The outer frame of a test table comes out light toward its back. Please design a weight that corrects it by at least 1.1 kg m, measured from the frame's middle plane.

It sits on the flat outer face of one diagonal arm. The arm ends 165 mm behind the middle plane. Two M12 threads wait in the arm's 18 mm aluminium wall, 83 and 123 mm behind the middle plane, on one line across the arm. The hand hole's cover on the arm's back face starts 17 mm below the outer face and must still come off backward.

The frame turns at up to 500 deg/s, with the weight about 0.5 m from the axis. Nothing may stand proud of the weight to catch a sleeve. Indoor use, four a year.

Moment matters here, not mass alone, so the weight hangs out past the arm's back edge. A block 190 mm long, centred 155 mm behind the middle plane, reaches from 60 to 250 mm. At 100 × 190 × 55 mm in steel it weighs 8.2 kg with its screws, and 8.2 × 0.155 gives 1.27 kg m.

It stays above the arm's outer face, so the cover below still slides out backward. The two screws sit off the block's middle, at −72 and −32 mm, where the arm lies under it. They are M12 × 70 with countersunk heads, flush with the top, and reach 15 mm into the arm's thread.

At 8.73 rad/s the pull is 8.2 × 0.51 × 8.73² = 320 N, plus 80 N of weight, which is little for two M12.

Mild steel S235, flame-cut from thick plate, is the cheapest dense block. Tumbling takes off the sharp edges, and blackening finishes it.

The model, in FreeCAD:

```python
"""Rider weight. z = 0 lies on the arm's outer face; y points backward from the block's middle, 155 mm behind the frame's middle plane."""

import FreeCAD as App
import Part
from FreeCAD import Vector

CLEARANCE = {12: 13.5}
SUNK_HEAD = 2.24  # ISO 10642, times the thread

RIDER = (100, 190, 55)
m = 12
spots = [(0, -72), (0, -32)]
radius = 6

drill = CLEARANCE[m]
mouth = SUNK_HEAD * m
sink = (mouth - drill) / 2  # depth of the countersink

part = Part.makeBox(*RIDER, Vector(-RIDER[0] / 2, -RIDER[1] / 2, 0))
corners = [e for e in part.Edges if e.BoundBox.ZLength > RIDER[2] / 2]
part = part.makeFillet(radius, corners)

for x, y in spots:
    part = part.cut(Part.makeCylinder(drill / 2, RIDER[2], Vector(x, y, 0)))
    part = part.cut(Part.makeCone(drill / 2, mouth / 2, sink, Vector(x, y, RIDER[2] - sink)))

result = part
Part.show(result)
```
